- Closes a toy robot's foot from below and carries its running gear.
- Datum: floor under the foot's middle; y back, z up.
- The foot's upper meets it at z 3.8, rising 6 mm toward the toe from y −14 to −42. Two 4.6 mm posts of the upper end at z 16, at (x, y) (8.6, −16) and (−6.4, 15), and take thread-forming screws 2.3 × 8 mm with 4.4 mm heads. The upper's ribs and slotted walls close over the axles and both pins from above.
- Two 2 mm axles at y −27 and 25, z 5.5. Each has a 7.2 mm ratchet, 4 mm wide, in the middle, and 11 mm rollers from 6.8 to 12 mm on each side.
- A spring strip with a 6 mm square pad and a 2.6 mm hole sits at y 1, z 8.3, under a 2.3 × 6 mm screw. Its two tongues, 3 mm wide, are the ratchets' pawls: one lies on the front ratchet, the other dips under the rear one to z 2.7. It must not turn.
- Ankle pin, 3 mm, across the foot at (y, z) (7, 19). The levelling link's 3 × 8 mm pin, also across, at (y, z) (−7, 16), 8.3 mm to one side.
- Load: 3.6 N on the ankle pin. The toy must not fall backward.
- 200,000 a year, left and right.

The axles should drop in from above at the bench, and the mould must open straight. So every bearing is a rib with a half-round notch, open upward. Axles get 2.2 mm notches, the ankle pin and the small cross pin 3.15 mm. The cross pin has cradles on both sides, so the sole fits either foot.

It is a 1.6 mm ABS tray, 1.2 mm off the floor, so only the rollers touch. They pass through windows of 5.9 by 10.8 mm, and the ratchets through their own.

The ankle pin rests on two ribs 1.4 mm thick: 3.6/(2 × 1.4 × 3) = 0.4 MPa, so they hardly wear.

Tubes reach up to the upper's posts and centre them; the screws go in from below. A post with a pilot hole holds the spring strip, and a rib on each side of its pad stops it turning.

A small pad at y 33.5, 0.3 mm off the floor, meets the ground after about 2° of backward tilt.

The part in CadQuery (millimetres):

```python
"""Sole. Only its toe shows."""

import math
import cadquery as cq

WALL = 1.6
FINE_DRAFT = 0.8  # ribs, bosses and bores
SHELL_DRAFT = 1.5
SECTION_PITCH = 2.5
PLAY = 0.1  # a side, in seats and plain bearings
FAR = 45  # a feature this long runs out through any wall
PILOT_D, CLEAR_D, BOSS_D, WELL_D, TUBE_D, SPIGOT = 1.9, 2.6, 4.6, 5.0, 7.4, 1.0
HIP_Y, ANKLE_Z = 7, 19
LINK_AHEAD, LINK_DROP = 14, 3  # the levelling link's pivots, from hip and ankle
ANKLE = (HIP_Y, ANKLE_Z)
LINK_FOOT = (HIP_Y - LINK_AHEAD, ANKLE_Z - LINK_DROP)
FOOT_X = 32
SHAFT_D = 3
PIVOT_D = SHAFT_D + 0.15  # close, because play here lets the body lean
LINK_X = 23.7
FOOT_ROWS = [(-42.3, 2.5, 7.6, 11), (-40.8, 10, 3.4, 14.2), (-37, 16.8, 1.6, 17.5), (-33, 20.5, 1.2, 20), (-28, 22.8, 1.2, 23.2), (-22, 24, 1.2, 26.3), (-14, 24.2, 1.2, 28),
             (0, 23.5, 1.2, 28), (11, 22.7, 1.2, 27.5), (22, 21.5, 1.2, 24), (30, 18.5, 1.2, 18), (35, 12, 1.2, 11), (37.3, 2.5, 2.4, 5.2)]
SOLE_Z, TOE_RISE, TOE_FROM = 3.8, 6, -14
FOOT_SCREWS, FOOT_MEET = [(8.6, -16), (-6.4, 15)], 16
AXLES_Y = (-27, 25)
AXLE_D = 2
SKID_Y, SKID_D, SKID_Z = 33.5, 4, 0.3  # a pad under the heel stops a backward fall
ROLLER_D = 11
ROLLER_X = 6.8
ROLLER_W = 5.2
AXLE_Z = ROLLER_D / 2
CRADLE_X, CRADLE_T = 5.5, 1.4
OUTER_CRADLE_X = 2 * (FOOT_X - LINK_X) - CRADLE_X  # the link hangs midway between the two
RATCHET_D = 7.2
RATCHET_ROOT_D = 5.6
RATCHET_W = 4
PAWL_Y = 1
PAWL_PAD = 6
PAWL_Z = AXLE_Z + RATCHET_ROOT_D / 2


def slope(degrees):
    return math.tan(math.radians(degrees))


def running(steps):
    """The running total of the steps, from 0."""
    marks = [0]
    for step in steps:
        marks.append(marks[-1] + step)
    return marks


def interval(marks, s):
    """The index of the last mark that s has reached."""
    return sum(mark <= s for mark in marks) - 1


def arch(row, mid, lean):
    """One half of a section, from the parting at mid over its crown and back, leaning in by the draft."""
    y, x0, x1, z0, z1, power = row
    high, x, half = z0 - mid, (x0 + x1) / 2, (x1 - x0) / 2
    lean = min(lean * abs(high), 0.5 * half)
    turns = [math.pi * (1 - math.cos(k * math.pi / 60)) / 4 for k in range(61)]
    rise = [math.sin(t) ** (2 / power) for t in turns]
    fine = [((half - lean * r) * max(math.cos(t), 0) ** (2 / power), high * r) for t, r in zip(turns, rise)]
    bearings = [math.atan2(abs(b[1] - a[1]), a[0] - b[0]) for a, b in zip(fine, fine[1:])] + [0]
    run = running(math.dist(fine[k], fine[k + 1]) + 0.2 * half * abs(bearings[k + 1] - bearings[k]) for k in range(60))
    marks = [(interval(run, s := run[-1] * k / 7), s) for k in range(1, 7)]
    quarter = [fine[0], *([u + (v - u) * (s - run[i]) / (run[i + 1] - run[i]) for u, v in zip(fine[i], fine[i + 1])] for i, s in marks)]
    points = [*quarter, (0, high), *((-u, v) for u, v in quarter[::-1])]
    ways = [cq.Vector(-lean, 0, way * high).normalized() * (0.9 * math.dist(*quarter[:2])) for way in (1, -1)]
    return cq.Edge.makeSpline([cq.Vector(x + u, y, mid + v) for u, v in points], ways, parameters=list(range(15)), scale=False)


def faired(rows, pitch):
    """Rows at even steps, on curves that pass through the given ones and never overshoot them."""
    steps = [math.hypot(b[0] - a[0], max(abs(v - u) for u, v in zip(a[1:5], b[1:5]))) for a, b in zip(rows, rows[1:])]
    rates = [[(v - u) / h for u, v in zip(a, b)] for a, b, h in zip(rows, rows[1:], steps)]
    slopes = [rates[0], *([2 * p * q / (p + q) if p * q > 0 else 0 for p, q in zip(a, b)] for a, b in zip(rates, rates[1:])), rates[-1]]
    marks, count, out = running(steps), max(round(sum(steps) / pitch), 4), []
    for i in range(count + 1):
        s = i * marks[-1] / count
        k = min(interval(marks, s), len(steps) - 1)
        t, h = (s - marks[k]) / steps[k], steps[k]
        out.append([(1 + 2 * t) * (1 - t) ** 2 * a + t * (1 - t) ** 2 * h * p + t * t * (3 - 2 * t) * b + t * t * (t - 1) * h * q for a, b, p, q in zip(rows[k], rows[k + 1], slopes[k], slopes[k + 1])])
    return out


def grown(rows, by):
    """The rows of the surface that lies so far outside (or, if negative, inside) the given one."""
    fine, way, reach = faired(rows, 0.08), math.copysign(1, by), abs(by)
    first, last, out = fine[0][0] - 0.98 * by, fine[-1][0] + 0.98 * by, []
    for i in range(161):
        x = first + (last - first) * (1 - math.cos(i * math.pi / 160)) / 2
        near = [(row, math.sqrt(reach**2 - (row[0] - x) ** 2)) for row in fine if abs(row[0] - x) < reach]
        sizes = [outward * way * max(outward * way * row[k] + rise for row, rise in near) for k, outward in zip(range(1, 5), (-1, 1, -1, 1))]
        if min(sizes[1] - sizes[0], sizes[3] - sizes[2]) > 2.5:
            out.append([x, *sizes, *min(near, key=lambda found: abs(found[0][0] - x))[0][5:]])
    return out


def steepness(rows):
    """How much more a section must lean for the same draft, where the body tapers."""
    near = [(rows[max(k - 1, 0)], rows[min(k + 1, len(rows) - 1)]) for k in range(len(rows))]
    return [min(math.hypot(1, max(abs(b[1] - a[1]), abs(b[2] - a[2])) / (b[0] - a[0])), 4) for a, b in near]


def rib(x, y, width, length, tip):
    """A rib that stands on the floor below its tip."""
    spread = 2 * FAR * slope(FINE_DRAFT)
    return cq.Workplane("XY", origin=(x, y, tip - FAR)).rect(width + spread, length + spread).extrude(FAR, taper=FINE_DRAFT)


def spindle(profile, at):
    """A profile of (height, radius) revolved about the vertical through a point."""
    return cq.Workplane("XZ", origin=(*at, 0)).polyline([(r, h) for h, r in profile]).close().revolve(360, (0, 0, 0), (0, 1, 0))


def pin(at, d, start, end, draft=0.0):
    """A round of diameter d at start that narrows toward end by the draft."""
    tip = d / 2 - abs(end - start) * slope(draft)
    return spindle([(start, 0), (start, d / 2), (end, tip), (end, 0)], at)


def pilot(at, meet, depth):
    r = PILOT_D / 2
    return spindle([(meet, 0), (meet, r + 0.3), (meet - 0.3, r), (meet - depth, r - depth * slope(FINE_DRAFT)), (meet - depth, 0)], at)


def screw_tube(at, meet):
    return pin(at, TUBE_D, meet + SPIGOT, meet - FAR, -FINE_DRAFT)


def screw_well(at, meet):
    seat = BOSS_D / 2 + PLAY
    steps = [(-2, 0), (-2, seat + 0.3), (-SPIGOT, seat + 0.3), (0.3 - SPIGOT, seat), (0, seat), (0, CLEAR_D / 2), (WALL, CLEAR_D / 2), (WALL, WELL_D / 2), (FAR, WELL_D / 2 + FAR * slope(FINE_DRAFT)), (FAR, 0)]
    return spindle([(meet - h, r) for h, r in steps], at)


def inside(fittings, hood):
    """Ribs and bosses, cut off where they enter the hood: all that lies outside the middle of the wall."""
    return cq.Workplane("XY").newObject([solid for fitting in fittings for solid in fitting.cut(hood).solids().vals()])


def sole_seam(y):
    """The seam is level under the heel and sweeps up to the toe."""
    return SOLE_Z + TOE_RISE * (max(TOE_FROM - y, 0) / (TOE_FROM - FOOT_ROWS[0][0])) ** 2


def past_sole_seam(side):
    """All that lies above (1) or below (-1) the seam."""
    toe = [(y, sole_seam(y)) for y in range(-44, TOE_FROM + 1, 2)]
    return (
        cq.Workplane("YZ")
        .moveTo(-70, toe[0][1])
        .lineTo(*toe[0])
        .spline(toe[1:], includeCurrent=True)
        .lineTo(70, SOLE_Z)
        .lineTo(70, side * 70)
        .lineTo(-70, side * 70)
        .close()
        .extrude(60, both=True)
    )


def foot(grow=0.0, past=0.3):
    """The sole, run on past the seam."""
    run = [(y, -half, half, bottom, top, 4) for y, half, bottom, top in FOOT_ROWS]
    rows = faired(grown(run, grow) if grow else run, SECTION_PITCH)
    arches = [arch(row, sole_seam(row[0]) + past, slope(SHELL_DRAFT) * steep) for row, steep in zip(rows, steepness(rows))]
    wires = [cq.Wire.assembleEdges([edge, cq.Edge.makeLine(edge.endPoint(), edge.startPoint())]) for edge in arches]
    return cq.Workplane(obj=cq.Solid.makeLoft(wires))


def cradle(x, at, bore, half, gap=PLAY / 2):
    """A rib that reaches so far along the foot on each side of its half-round notch."""
    y, z = at
    notch = cq.Workplane("YZ", origin=(x - 3, y, z)).circle(bore / 2).extrude(6)
    return rib(x, y, CRADLE_T, 2 * half, z - gap).cut(notch)


def cradles():
    """The bearings of both axles and, on either side of the foot, of the link's pin."""
    axles = [cradle(way * CRADLE_X, (y, AXLE_Z), AXLE_D + 2 * PLAY, 2.8) for way in (1, -1) for y in AXLES_Y]
    return axles + [cradle(way * x, LINK_FOOT, PIVOT_D, 2.9) for way in (1, -1) for x in (CRADLE_X, OUTER_CRADLE_X)]


pin_cradles = [cradle(way * OUTER_CRADLE_X, ANKLE, PIVOT_D, 3.5, 0) for way in (1, -1)]
sole = (
    foot()
    .union(pin((0, SKID_Y), SKID_D, SKID_Z, 2, -20))
    .cut(foot(-WALL, 2))
    .cut(past_sole_seam(1))
)

# Bearings, screw tubes, and the post of the pawl strip
foot_hood = past_sole_seam(-1).cut(foot(-WALL / 2, 0.5))
post = pin((0, PAWL_Y), BOSS_D, PAWL_Z, -5, -FINE_DRAFT)
guide_from, guide_to = PAWL_PAD / 2 + PLAY, 5
guides = [rib(way * (guide_from + guide_to) / 2, PAWL_Y, guide_to - guide_from, 3, PAWL_Z + 1) for way in (1, -1)]
tubes = [screw_tube(at, FOOT_MEET) for at in FOOT_SCREWS]
sole = sole.union(inside([*cradles(), *pin_cradles, post, *guides, *tubes], foot_hood))
sole = sole.cut(pilot((0, PAWL_Y), PAWL_Z, 8))
for at in FOOT_SCREWS:
    sole = sole.cut(screw_well(at, FOOT_MEET))

# Windows for rollers, ratchets and the rear tongue
windows = (
    cq.Workplane("XY")
    .pushPoints([(way * (ROLLER_X + ROLLER_W / 2 + 0.1), y) for way in (1, -1) for y in AXLES_Y])
    .rect(ROLLER_W + 0.7, ROLLER_D - 0.2)
    .pushPoints([(0, AXLES_Y[0])])
    .rect(RATCHET_W + 1, RATCHET_D)
    .pushPoints([(0, AXLES_Y[1] - 2)])
    .rect(RATCHET_W + 1, RATCHET_D + 4)
    .extrude(AXLE_Z - 1)
)

result = sole.cut(windows)
```
